Design the top cover of a small quadcopter, which takes knocks in crashes. Positions are (y toward the tail, z above ground) in mm.

- It lies between two upright plates with inner faces 29 apart. These must seat on metal spacers, not on the cover.
- Spacers to be gripped, all knurled where the cover holds them: 5 mm bars right across at (−27.3, 33) and (38.5, 33), and a 4.6 mm insert, 5 long, on each side at (−60, 42.7). The bars' middles stay reachable with pliers.
- The plates' top edges are at z = 47 from y = −63 to −44, fall to 38 at −29, and drop to 36.5 behind 45.
- A camera turns about (−48, 24.5); when level, its upper rear edge is 12 behind and 14 above that point, and it swings down as the lens tilts up. The lens looks out between 0 and 45° upward.
- Two 2.5 mm cable ties at 9.5 either side hold the tail down to a sloping cross plate, whose upper edge face runs from (63.1, 33.8) to (64.6, 35.1). Until the ties are tightened, the cover must stay clear of it. A 6 mm lead passes through the roof.
- A hand may press the roof with 100 N. Circuit boards stand below it from z = 12.5 up: those on a 20 mm hole pattern may reach z = 34.5, those on a 30.5 mm pattern z = 28.
- 300 a year for three years.

Crashes and gripped spacers both ask for a soft, tough material, so the cover is TPU. 900 pieces can carry a mould, and moulded bores come out close enough for a 0.2 mm squeeze: 4.8 mm for the bars, 4.4 mm for the inserts.

At 28.6 mm wide it clears each plate by 0.2 mm. The hood is 3 mm thick, the roof 3.5 mm and the tail 2 mm. The bars run in sleeves only 5 mm long at each side, and between them lie bare underneath. The sleeves are 7.2 mm across, which leaves the camera's corner 0.3 mm; the hood's sloping underside leaves it 0.1 mm when level.

A 19 mm opening from the nose back to y = −49 lets the lens tilt up. The 7 mm lead hole sits in a shallow recess, and two slots of 9 × 3 mm take the ties. The tail's lower rear edge, at (63.2, 34.5), lies 0.4 mm off the cross plate until the ties draw it down. The reliefs on the hood's slope have upright walls, the way the mould opens.

Under 100 N the roof will sag a long way before springing back. Boards that reach z = 34.5 stand right under it and will be pressed; how much lower a stack must stay to be clear, and whether one that ends at z = 28 is touched, needs a test.

CAD program (CadQuery, mm):

```python
"""Shell."""

import math
import cadquery as cq

HOOD_Z, ROOF_Z, TAIL_Z = 47, 38, 36.5
CAGE_W = 29
STANDOFF_D = 4.6
KNURLED_D = 5
INSERT_L = 5
GRIP = 0.2  # every TPU bore is this much smaller than its standoff, and keeps it from turning
SIDE_PLAY, LEAD_IN = 0.2, 0.3  # the side plates seat on the standoffs, never on TPU
LUG_AT = (-60, 42.7)
TIE_BARS = [(-27.3, 33), (38.5, 33)]
HOOD_FRONT, HOOD_BACK, ROOF_FRONT, ROOF_BACK, TAIL_FRONT = -63.3, -44.3, -29, 43.7, 45.3
TIE_X = 9.5
SHELL_W = CAGE_W - 2 * SIDE_PLAY
HOOD_T, SHELL_BACK, SHELL_EDGE = 3, 63.2, 0.5
CEILING_Z = 34.5  # flat underside of roof and tail
HOOD_RISE = math.atan2(HOOD_Z - ROOF_Z, ROOF_FRONT - HOOD_BACK)
HOOD_KNEE = HOOD_BACK - HOOD_T * math.tan(HOOD_RISE / 2)  # the two bends of the underside
ROOF_KNEE = HOOD_KNEE + (HOOD_Z - HOOD_T - CEILING_Z) / math.tan(HOOD_RISE)
SHELL_NOSE = [(-64, 39.6), (-66.4, 40.8)]
LUG_D, LUG_BORE = 8, STANDOFF_D - GRIP
SLEEVE_D, SLEEVE_BORE = 7.2, KNURLED_D - GRIP  # clear of a 28 mm camera at every tilt
SLEEVE_W = 5  # one at each end of a long standoff, whose middle lies bare for pliers
MOUTH_HALF, MOUTH_BACK, MOUTH_CHAMFER = CAGE_W / 2 - INSERT_L, -49, 4.5
RECESS, RECESS_DEPTH, RECESS_SLOPE = [(4.5, -24.7, 1), (8.5, -16, 2), (2.6, 29, 1)], 0.8, 40
LEAD_HOLE_Y, LEAD_HOLE = -15, 7
HOOD_SLOT_UP, HOOD_SLOT = 4.7, (11.5, 3.6)  # measured up the hood's slope
HOOD_HOLE_X, HOOD_HOLE_UP, HOOD_HOLE = 8.3, 13, 3
HOOD_RELIEF = 1.5  # depth of that slot and those holes
DIMPLE_AT, DIMPLE, DIMPLE_ANGLE, DIMPLE_DEPTH = (7.7, 37), (5, 1.8), 55, 0.3
TIE_SLOT_Y, TIE_SLOT = 56, (9, 3)


def outline(corners):
    """A closed wire from corners (x, y, radius)."""
    wire = cq.Wire.makePolygon([cq.Vector(x, y, 0) for x, y, _ in corners], close=True)
    for x, y, radius in corners:
        if radius:
            at = cq.Vector(x, y, 0)
            corner = min(wire.Vertices(), key=lambda v: (v.Center() - at).Length)
            wire = wire.fillet2D(radius, [corner])
    return wire


def both_sides(half):
    """Half an outline, completed about x = 0."""
    return half + [(-x, y, r) for x, y, r in reversed(half) if x]


def hanger(x, width, at, diameter, top):
    """A round boss along X, centred on x, with straight flanks up to top."""
    y, z = at
    r = diameter / 2
    return (
        cq.Workplane("YZ", origin=(x, 0, 0))
        .moveTo(y - r, top)
        .lineTo(y - r, z)
        .threePointArc((y, z - r), (y + r, z))
        .lineTo(y + r, top)
        .close()
        .extrude(width / 2, both=True)
    )


slope = cq.Plane(origin=(0, ROOF_FRONT, ROOF_Z), xDir=(-1, 0, 0), normal=(0, math.sin(HOOD_RISE), math.cos(HOOD_RISE)))
profile = [(HOOD_FRONT, HOOD_Z, 0.6), (HOOD_BACK, HOOD_Z, 1), (ROOF_FRONT, ROOF_Z, 1), (ROOF_BACK, ROOF_Z, 1), (TAIL_FRONT, TAIL_Z, 1),
           (SHELL_BACK, TAIL_Z, 0.5), (SHELL_BACK, CEILING_Z, 0), (ROOF_KNEE, CEILING_Z, 0), (HOOD_KNEE, HOOD_Z - HOOD_T, 0),
           (LUG_AT[0], HOOD_Z - HOOD_T, 0), (LUG_AT[0], SHELL_NOSE[0][1], 0), (*SHELL_NOSE[0], 0.6), (*SHELL_NOSE[1], 0.6)]
mouth = [(MOUTH_HALF, 2 * HOOD_FRONT, 0), (MOUTH_HALF, MOUTH_BACK - MOUTH_CHAMFER, 1), (MOUTH_HALF - MOUTH_CHAMFER, MOUTH_BACK, 1)]

shell = (
    cq.Workplane("YZ")
    .placeSketch(cq.Sketch().face(outline(profile)))
    .extrude(SHELL_W / 2, both=True)
    .union(hanger(0, SHELL_W, LUG_AT, LUG_D, HOOD_Z - HOOD_T))
)

# Sleeves under both edges of the roof
for side in (1, -1):
    for bar in TIE_BARS:
        shell = shell.union(hanger(side * (SHELL_W - SLEEVE_W) / 2, SLEEVE_W, bar, SLEEVE_D, bar[1] + SLEEVE_D / 2))

# Bores for the standoffs; between its sleeves the roof lies on each long one
bores = (
    cq.Workplane("YZ")
    .pushPoints([LUG_AT])
    .circle(LUG_BORE / 2)
    .pushPoints(TIE_BARS)
    .circle(SLEEVE_BORE / 2)
    .extrude(SHELL_W / 2, both=True)
)
shell = shell.cut(bores)
shell = shell.faces("<X or >X").edges("%CIRCLE").filter(lambda e: e.IsClosed()).chamfer(LEAD_IN)

# Camera opening, with a rounded rim
opening = (
    cq.Workplane("XY", origin=(0, 0, HOOD_Z))
    .placeSketch(cq.Sketch().face(outline(both_sides(mouth))))
    .extrude(ROOF_Z - HOOD_Z)
)
shell = shell.cut(opening)
shell = shell.edges(
    cq.selectors.BoxSelector(
        (-MOUTH_HALF - SHELL_EDGE, LUG_AT[0], HOOD_Z - 0.01),
        (MOUTH_HALF + SHELL_EDGE, MOUTH_BACK + SHELL_EDGE, HOOD_Z + 0.01),
    )
).fillet(SHELL_EDGE)

# Recess with sloping walls, its hole for a lead or an antenna, and the slots for the cable ties
recess_top = outline(both_sides(RECESS)).translate(cq.Vector(0, 0, ROOF_Z))
recess_inset = RECESS_DEPTH * math.tan(math.radians(RECESS_SLOPE))
recess_floor = recess_top.offset2D(-recess_inset, "intersection")[0].translate(cq.Vector(0, 0, -RECESS_DEPTH))
shell = shell.cut(cq.Workplane(obj=cq.Solid.makeLoft([recess_top, recess_floor], True)))
openings = (
    cq.Workplane("XY", origin=(0, 0, ROOF_Z))
    .pushPoints([(0, LEAD_HOLE_Y)])
    .circle(LEAD_HOLE / 2)
    .pushPoints([(TIE_X, TIE_SLOT_Y), (-TIE_X, TIE_SLOT_Y)])
    .slot2D(*TIE_SLOT, 90)
    .extrude(CEILING_Z - ROOF_Z)
)
shell = shell.cut(openings)
shell = shell.edges(cq.selectors.NearestToPointSelector((0, LEAD_HOLE_Y, ROOF_Z - RECESS_DEPTH))).fillet(SHELL_EDGE)
for side in (1, -1):
    dimple = (
        cq.Workplane("XY", origin=(0, 0, ROOF_Z))
        .pushPoints([(side * DIMPLE_AT[0], DIMPLE_AT[1])])
        .slot2D(*DIMPLE, side * DIMPLE_ANGLE)
        .extrude(-DIMPLE_DEPTH)
    )
    shell = shell.cut(dimple)

# Slot and two holes sunk into the hood's slope; their walls stand upright, the way the mould opens
hood_slot = cq.Workplane(slope).pushPoints([(0, HOOD_SLOT_UP)]).slot2D(*HOOD_SLOT)
hood_holes = (
    cq.Workplane(slope)
    .pushPoints([(HOOD_HOLE_X, HOOD_HOLE_UP), (-HOOD_HOLE_X, HOOD_HOLE_UP)])
    .circle(HOOD_HOLE / 2)
)
for wire in hood_slot.vals() + hood_holes.vals():
    relief = cq.Solid.extrudeLinear(cq.Face.makeFromWires(wire), cq.Vector(0, 0, -HOOD_RELIEF))
    shell = shell.cut(cq.Workplane(obj=relief))

result = shell
```
